Design the turning output of a robot joint. Depth 0 is the front of its bearing; plus is rearward.

- Next link: eight gaps between face teeth, every 45° from 0°, 25.6 to 42 across, tops at -8.8, 2 high, flanks 30° off the axis, gaps and teeth equally wide at half height. A clamp pulls on a cone behind the rim, 30° off the face, from 42 across at -5.8 to 38.6 at -4.8. M3 screws on a 30 circle at 112.5°, 202.5° and 337.5°.
- Bearing: bore 35, width 5, inner ring 40.2 outside, with a shim in front, nominally 0.2 and graded 0.01 thicker than its room.
- Planet carrier, against depth 5: four 4 mm pins on a 26 circle, every 90° from 45°, reaching to -2.2; four M2.5 screws on a 30 circle, every 90° from 0°, reaching to -0.2.
- Contact board: 25.4 x 1.6, face at -6.8, four M1.6 screws on a 22 circle from 0°. Behind it lies a rubber disc 17.6 x 1, squeezed by 0.1, then bending wires.
- Centre tube: 4.99 across, ending at 1.0; its 3.9 sleeve ends at 0.

Peak 50 N m, 960 N a pin; 2.2 kN thrust; 2.2 kN across the axis. 1,500 yearly.

Everything that turns with the output hangs on this piece, so it is one solid turning in 7075-T6 with the teeth milled into its face. At 50 N m each of eight flanks carries about 370 N at a mean radius of 16.9, roughly 23 MPa.

A 38.6 neck forms the shoulder for the shim and stays inside the inner ring's 40.2. The 35 journal is 5.2 long, for shim and bearing, and nominally ends level with the bearing; the graded shim sets the ring 0.01 proud, so the carrier can clamp it.

The pin holes are reamed to 3.98 for a press fit and grip 7.2 of each pin. The M2.5 threads are 6 deep and leave 1.25 to the journal's surface.

From the front, the bore steps down: 25.6 for the board, 18 for the rubber disc, 14 as room for the wires to bend, then 4.2 for the sleeve. The tube is pressed into a 4.97 bore from behind and stops on the step at depth 1.0. The outside is anodised.

The part in CadQuery (millimetres):

```python
"""Output flange. z is the brief's depth; names ending in _AT count from a face LIP_T (0.8) further forward."""

import math
import cadquery as cq

EDGE, LEAD = 0.15, 0.3  # broken edge, lead-in chamfer
PRESS = 0.02
FLANK = 30  # flanks of the face teeth and the clamp cones
FACE_TOOTH_H = 2
PITCH = {1.6: 0.35, 2: 0.4, 2.5: 0.45, 3: 0.5}  # ISO metric coarse
MAIN_D = 35
MAIN_B = 5
TUBE_BRG_D = 5
SHIM_T = 0.2
LIP_T = 0.8
MODULE = 0.5
SUN2_Z, PLANET2_Z, PLANETS2, PLANET2_B = 26, 26, 4, 7
ORBIT2 = MODULE * (SUN2_Z + PLANET2_Z) / 2
PIN_D = 4
PIN2_L = 16
PIN_TIGHT = PIN_D - PRESS
WASHER_T = 0.2
PLANET_PLAY = 0.2
TOOTH_TOP_AT = -8
FLANGE_D, FLANGE_RIM, NECK_D = 42, 3, 38.6
FLANGE_TEETH = 8
FLANGE_TOP = TOOTH_TOP_AT - LIP_T
FLANGE_VALLEY = FLANGE_TOP + FACE_TOOTH_H
LINK_PCD, LINK_ANGLES, LINK_SCREW_D = 30, (112.5, 202.5, 337.5), 3
LINK_TAP_DEPTH = 6
WIRE_ROOM_D, WIRE_HOLE_D = 14, 4.2
GROMMET_D = 17.6
GROMMET_T = 1
GROMMET_SQUEEZE = 0.1
CONTACT_D, CONTACT_T, CONTACT_PLAY = 25.4, 1.6, 0.2
CONTACT_PCD, CONTACT_SCREWS = 22, 4
SMALL_D = 1.6
CONTACT_TAP_DEPTH = 4
CONTACT_SEAT = FLANGE_VALLEY + CONTACT_T
CARRIER2_AT = LIP_T + MAIN_B
CARRIER2_PLATE = 1.2
CARRIER2_POST = PLANET2_B + 2 * WASHER_T + PLANET_PLAY
CARRIER2_L = CARRIER2_POST + CARRIER2_PLATE
CARRIER2_PCD = 30
CARRIER2_SCREW_D = 2.5
CARRIER2_TAP_DEPTH = 6
PIN2_ANGLE = 180 / PLANETS2
PIN2_AT = CARRIER2_AT + CARRIER2_L - PIN2_L
PIN2_DEPTH = CARRIER2_AT - PIN2_AT + 0.5
TUBE_D = TUBE_BRG_D - 0.01
TUBE_AT = 1.8
TUBE_TIGHT = TUBE_D - PRESS  # the flange's bore, pressed onto the tube


def polar(r, angle):
    return r * math.cos(math.radians(angle)), r * math.sin(math.radians(angle))


def broken(*corners):
    """A half section as (radius, z) points, from corners (diameter, z) or (diameter, z, chamfer)."""
    spots, points = [(c[0] / 2, c[1]) for c in corners], []
    for k, (corner, spot) in enumerate(zip(corners, spots)):
        if len(corner) == 2:
            points.append(spot)
            continue
        for other in (spots[k - 1], spots[(k + 1) % len(spots)]):
            share = corner[2] / math.dist(spot, other)
            points.append((spot[0] + (other[0] - spot[0]) * share, spot[1] + (other[1] - spot[1]) * share))
    return points


def turned(points):
    """A turned piece, revolved about z from its half section."""
    return cq.Workplane("XZ").polyline(points).close().revolve(360, (0, 0, 0), (0, 1, 0))


def drilled(d, depth, mouth=0.2):
    """A blind hole with a chamfered mouth and the drill's point, from z = 0 toward +z."""
    return turned([(0, 0), (d / 2 + mouth, 0), (d / 2, mouth), (d / 2, depth), (0, depth + 0.3 * d)])


def tapped(d, depth):
    """A blind thread at its major diameter, and the core hole that runs on under it."""
    core, below, mouth = d - PITCH[d], depth + 1.6 * PITCH[d], d / 20
    return turned([(0, 0), (d / 2 + mouth, 0), (d / 2, mouth), (d / 2, depth), (core / 2, depth), (core / 2, below), (0, below + 0.3 * core)])


def valley(angle, inner, outer, rise):
    """Corners of the gap between two face teeth, centred on +x, at rise above their half height."""
    half, shift = math.radians(angle / 2), rise * math.tan(math.radians(FLANK))
    side = [(r * math.cos(half) - shift * math.sin(half), r * math.sin(half) + shift * math.cos(half)) for r in (inner, outer)]
    return [(x, -y) for x, y in side] + side[::-1]


def face_gap(angle, inner, outer, top, floor):
    """That gap as a solid, from its floor up to the tooth tops."""
    return (
        cq.Workplane("XY", origin=(0, 0, floor))
        .polyline(valley(angle, inner, outer, -FACE_TOOTH_H / 2)).close()
        .workplane(offset=top - floor)
        .polyline(valley(angle, inner, outer, FACE_TOOTH_H / 2)).close()
        .loft(ruled=True)
    )


NECK_START = FLANGE_TOP + FLANGE_RIM + (FLANGE_D - NECK_D) / 2 * math.tan(math.radians(FLANK))
TUBE_SEAT, GROMMET_SEAT, GROMMET_ROOM_D = TUBE_AT - LIP_T, CONTACT_SEAT + GROMMET_T - GROMMET_SQUEEZE, GROMMET_D + 0.4
OUTPUT_FLANGE = broken((CONTACT_D + CONTACT_PLAY, FLANGE_TOP), (FLANGE_D, FLANGE_TOP, EDGE), (FLANGE_D, FLANGE_TOP + FLANGE_RIM), (NECK_D, NECK_START), (NECK_D, -SHIM_T, EDGE),
                       (MAIN_D, -SHIM_T), (MAIN_D, MAIN_B, LEAD), (TUBE_TIGHT, MAIN_B, LEAD), (TUBE_TIGHT, TUBE_SEAT), (WIRE_HOLE_D, TUBE_SEAT), (WIRE_HOLE_D, 0, LEAD),
                       (WIRE_ROOM_D, 0), (WIRE_ROOM_D, GROMMET_SEAT), (GROMMET_ROOM_D, GROMMET_SEAT), (GROMMET_ROOM_D, CONTACT_SEAT), (CONTACT_D + CONTACT_PLAY, CONTACT_SEAT))
FLANGE_GAP = (180 / FLANGE_TEETH, CONTACT_D / 2 - 1, FLANGE_D / 2 + 1)

flange = turned(OUTPUT_FLANGE)

gap = face_gap(*FLANGE_GAP, FLANGE_TOP, FLANGE_VALLEY)
for k in range(FLANGE_TEETH):
    flange = flange.cut(gap.rotate((0, 0, 0), (0, 0, 1), k * 360 / FLANGE_TEETH))

link_screws = (
    cq.Workplane("XY", origin=(0, 0, FLANGE_TOP))
    .pushPoints([polar(LINK_PCD / 2, a) for a in LINK_ANGLES])
    .eachpoint(tapped(LINK_SCREW_D, LINK_TAP_DEPTH), useLocalCoordinates=True)
)
contact_screws = (
    cq.Workplane("XY", origin=(0, 0, CONTACT_SEAT))
    .polarArray(CONTACT_PCD / 2, 0, 360, CONTACT_SCREWS)
    .eachpoint(tapped(SMALL_D, CONTACT_TAP_DEPTH), useLocalCoordinates=True)
)
flange = flange.cut(link_screws).cut(contact_screws)

# planet pins and carrier screws
back = cq.Plane(origin=(0, 0, MAIN_B), xDir=(1, 0, 0), normal=(0, 0, -1))
planet_pins = (
    cq.Workplane(back)
    .polarArray(ORBIT2, PIN2_ANGLE, 360, PLANETS2)
    .eachpoint(drilled(PIN_TIGHT, PIN2_DEPTH + 0.5), useLocalCoordinates=True)
)
carrier_screws = (
    cq.Workplane(back)
    .polarArray(CARRIER2_PCD / 2, 0, 360, PLANETS2)
    .eachpoint(tapped(CARRIER2_SCREW_D, CARRIER2_TAP_DEPTH), useLocalCoordinates=True)
)
flange = flange.cut(planet_pins).cut(carrier_screws)

result = flange
```
